Under the moving gantry of a small CNC router, one piece has to meet two fixed plastic posts and so end the travel at 205 mm. Take the top of the base plate as zero: the posts stand on it, 16 mm in diameter and 12 mm high, with centres 231 mm apart along the travel. The piece hangs on the same line from a 3 mm aluminium plate whose underside is at 28 mm, and must clear the base plate by at least 4 mm. That plate can be reached from above through a 10 mm hole in the panel over it. The motor can push with 300 N. The yearly need is 300.

The width follows from the travel: 231 - 16 - 205 leaves 10 mm, so a round dog of 10 mm meets both posts alike at any angle. At 22 mm long it ends 6 mm above the base plate and overlaps the posts by 6 mm.

With 300 N at its very tip the bending moment is 6.6 N m. At the upper end, which a chamfer narrows to 9 mm round a 5 mm thread, that is about 100 MPa. Acetal would yield there, while 6061-T6 yields only at more than twice that. The dog is turned from bar and tapped M5 right through, so one screw from above holds it.

The part in build123d (millimetres):

```python
"""Stop dog, upright as fitted. Z = 0 is its lower end, 6 mm above the top of the base plate."""

from build123d import *

RIGHT, LEFT, BACK, FRONT, UP, DOWN = (Vector(v) for v in ((1, 0, 0), (-1, 0, 0), (0, 1, 0), (0, -1, 0), (0, 0, 1), (0, 0, -1)))
ORIGIN = Vector()
CUT = Mode.SUBTRACT
DOG_D = 10
DOG_H = 22


def rounds(seats, way, d, start, end, mode=Mode.ADD):
    """A cylinder at each seat, from start to end along way."""
    with Locations(*[Plane(Vector(s) + way * (start + end) / 2, z_dir=way) for s in seats]):
        Cylinder(d / 2, abs(end - start), mode=mode)


def disc(d, start, end, mode=Mode.ADD):
    rounds([ORIGIN], UP, d, start, end, mode)


with BuildPart() as dog:
    disc(DOG_D, 0, DOG_H)
    chamfer(dog.edges().sort_by(Axis.Z)[-1], 0.5)
    disc(5, 0, DOG_H, CUT)

result = dog.part
```
